The lower half of a mini quadcopter's folding arm closes the motor pod, stands on the ground and holds the arm open or folded; 800,000 a year. From the pivot axis on the seam, x toward the motor, in mm: the hinge post is 3.06 across at z -3.6; round it a track at z -3.6, out to radius 4.7, drops by 45° ramps to z -4.2 at both ends of travel, and about 20 mN m should turn the arm out. The upper half brings a 2.9 boss down to z -2.1 at x 11.55, and a 1.2 thread-forming screw with a 2.3 head goes up into it from below to join the halves; the 7.0 motor can at x 18.1 ends at z -9, and two 0.7 wires climb from there. A removable guard grips the pod from z -3 to -6.6 with a 9.42 bore and a barb on the outer side; the ground is at z -18, and a landing puts 10 N on this arm.

The detent needs a spring, and moulded ABS can supply it in the same shot. A tongue 3.8 mm wide is cut free in the arm's floor, tapering from 1.15 mm at the root to 0.9 mm at the tip. Its 0.6 mm ridge lifts about 0.4 mm on to the track. With 6.7 mm from ridge to root, the root strains by 1.5 x 1.15 x 0.4 / 6.7² = 1.5 %, so wear and creep need a test.

The pod's bore is 0.1 mm wider than the can at the bottom and 0.3 mm at the seam, with a ledge 0.3 mm below the can to keep it from dropping. A rib on the pivot side holds the wires' duct, and it also keys the guard against turning. The guard's seat is 9.5 mm across, for 0.08 mm of grip, and a window at the seam takes the barb.

A saddle round the boss lines up the halves. The foot is a peg 1.3 mm across just above its rounded tip: 10 N / 1.33 mm² = 7.5 MPa.

The model, in build123d:

```python
"""Lower arm."""

import functools
import math
from build123d import *

WALL = 0.9
DRAFT = 1.5
RIB_DRAFT = 0.6
SEAM = 18  # height of the plane on which shells, lugs and arms part
LEAD_IN = 0.3
ON_FLOOR = (Align.CENTER, Align.CENTER, Align.MIN)
HANGING = (Align.CENTER, Align.CENTER, Align.MAX)
FIT = 0.1  # gap between mouldings that lie side by side
ARM_LENGTH = 18.1
POST_BORE = 3.26
TONGUE_W, TONGUE_T, TONGUE_TIP_T, TONGUE_TIP, TONGUE_ROOT, TONGUE_SLIT = 3.8, 1.15, 0.9, 3.1, 10.2, 0.4
RIDGE_TO = 4
RIDGE_H = 0.6
RIDGE_LAND = 0.4
RIDGE_RAMP = 45
ARM_W = 6.8
ARM_H = 3.4
WAY_W = 4.8
WAY_FROM = TONGUE_TIP - TONGUE_SLIT
WAY_FLOOR = -1.3
ARM_SCREW = 1.2
ARM_SCREW_X = 11.55
ARM_BOSS = 2.9
ARM_HEAD_ROOM = 2.5
ARM_SCREW_SEAT, ARM_BOSS_END = -3, -2.1
POD_R = 4.95
POD_BOTTOM = -12.7
POD_TIP_R = 4.1
SEAT_R, SEAT_TOP, SEAT_BOTTOM = 4.75, -3, -6.6  # the guard's seat
DUCT_W, DUCT_R, DUCT_WAY = 3.8, 5.35, 1.8  # the rib in which the leads climb
FOOT_D = 1.5
MOTOR_D = 7
MOTOR_L = 16.5
MOTOR_TOP = 7.5
MOTOR_PLAY = 0.3  # between the end cap and the lower lip
HOOK_W = 2
HOOK_SILL = -1.3


def tan(angle):
    return math.tan(math.radians(angle))


def ridge(start, end):
    """The detent's ridge under an arm, along x"""
    land, flank = RIDGE_LAND / 2, RIDGE_H / tan(RIDGE_RAMP)
    with BuildPart() as wedge:
        with BuildSketch(Plane.YZ.offset(start)):
            with Locations((0, -ARM_H)):
                Polygon((-land - flank, 0), (-land, -RIDGE_H), (land, -RIDGE_H), (land + flank, 0), align=None)
        extrude(amount=end - start)
    return wedge.part


def arm_beam(height, bevel):
    with BuildPart() as beam:
        with BuildSketch():
            with Locations((ARM_LENGTH / 2, 0)):
                SlotCenterToCenter(ARM_LENGTH, ARM_W)
        extrude(amount=height, taper=DRAFT)
        chamfer(beam.edges().group_by(Axis.Z)[-1 if height > 0 else 0], bevel)
    return beam.part


def post_bore():
    """Through both halves, with the post's own draft"""
    with BuildPart() as bore:
        Cone(POST_BORE / 2, POST_BORE / 2 - 2 * ARM_H * tan(RIB_DRAFT), 2 * ARM_H)
    return bore.part


def way_plan(end):
    with BuildSketch() as outline:
        with Locations((WAY_FROM, 0)):
            Rectangle(end - WAY_FROM, WAY_W, align=(Align.MIN, Align.CENTER))
    return outline.sketch


@functools.cache
def lower_room():
    """The hollow of an arm's lower half: the tongue's well, the leads' way and duct, and the motor's room"""
    bore, end = MOTOR_D / 2 + 0.05, MOTOR_TOP - MOTOR_L - MOTOR_PLAY
    with BuildPart() as room:
        extrude(way_plan(TONGUE_ROOT + FIT), amount=-ARM_H, taper=DRAFT)
        extrude(way_plan(ARM_LENGTH), amount=WAY_FLOOR, taper=DRAFT)
        with Locations((TONGUE_ROOT - FIT, 0, ARM_BOSS_END)):  # saddle for the upper half's boss, which clocks the halves
            Box(ARM_LENGTH - TONGUE_ROOT, ARM_BOSS + FIT, -ARM_BOSS_END, align=(Align.MIN, Align.CENTER, Align.MIN))
        with BuildSketch(Plane.XZ):
            with Locations((ARM_LENGTH, 0)):
                Polygon((0, 0), (0, POD_BOTTOM + 1), (bore - 0.6, POD_BOTTOM + 1), (bore - 0.5, end), (bore, end), (bore + FIT, 0), align=None)
        revolve(axis=Axis((ARM_LENGTH, 0, 0), (0, 0, 1)))
        with BuildSketch():
            with Locations((ARM_LENGTH, 0)):
                Rectangle(DUCT_R - WALL, DUCT_WAY, align=(Align.MAX, Align.CENTER))
        extrude(amount=POD_BOTTOM + 1.3, taper=RIB_DRAFT)
        with Locations((ARM_LENGTH, 0)):  # window for the guard's barb
            Box(POD_R + 0.3, HOOK_W + 0.3, -HOOK_SILL, align=(Align.MIN, Align.CENTER, Align.MAX))
    return room.part


def duct_plan(grow=0.0):
    """The duct's outline, from the pod's axis."""
    with BuildSketch() as outline:
        RectangleRounded(DUCT_R + grow, DUCT_W + 2 * grow, 1.1 + grow, align=(Align.MAX, Align.CENTER))
    return outline.sketch


with BuildPart() as arm:
    add(arm_beam(-ARM_H, 0.2))
    with BuildSketch(Plane.XZ) as section:
        with Locations((ARM_LENGTH, 0)):
            Polygon((0, 0), (0, -SEAM), (FOOT_D / 2 - 0.1, -SEAM), (FOOT_D / 2 + 0.1, POD_BOTTOM), (POD_TIP_R, POD_BOTTOM), (SEAT_R, SEAT_BOTTOM), (SEAT_R, SEAT_TOP),
                    (POD_R - 0.05, SEAT_TOP), (POD_R, 0), align=None)
        fillet([section.vertices().sort_by_distance((ARM_LENGTH + r, z, 0))[0] for r, z in ((FOOT_D / 2, -SEAM), (FOOT_D / 2, POD_BOTTOM), (POD_TIP_R, POD_BOTTOM))], 0.5)
    revolve(axis=Axis((ARM_LENGTH, 0, 0), (0, 0, 1)))
    extrude(duct_plan().moved(Pos(ARM_LENGTH, 0)), amount=POD_BOTTOM + 0.3, taper=RIB_DRAFT)
    add(lower_room(), mode=Mode.SUBTRACT)
    with BuildSketch(Plane.XZ):  # the detent's tongue
        with Locations((0, -ARM_H)):
            Polygon((TONGUE_TIP, 0), (TONGUE_ROOT + FIT, 0), (TONGUE_ROOT + FIT, TONGUE_T), (RIDGE_TO, TONGUE_TIP_T), (TONGUE_TIP, TONGUE_TIP_T), align=None)
    extrude(amount=TONGUE_W / 2, both=True)
    add(ridge(TONGUE_TIP, RIDGE_TO))
    add(post_bore(), mode=Mode.SUBTRACT)
    with Locations((0, 0, -ARM_H)):
        Cone(POST_BORE / 2 + LEAD_IN, POST_BORE / 2, LEAD_IN, align=ON_FLOOR, mode=Mode.SUBTRACT)
    with Locations((ARM_SCREW_X, 0, ARM_SCREW_SEAT)):
        Cylinder(ARM_HEAD_ROOM / 2, ARM_H + ARM_SCREW_SEAT, align=HANGING, mode=Mode.SUBTRACT)
        Cylinder(ARM_SCREW / 2 + FIT, -ARM_SCREW_SEAT, align=ON_FLOOR, mode=Mode.SUBTRACT)

result = arm.part
```
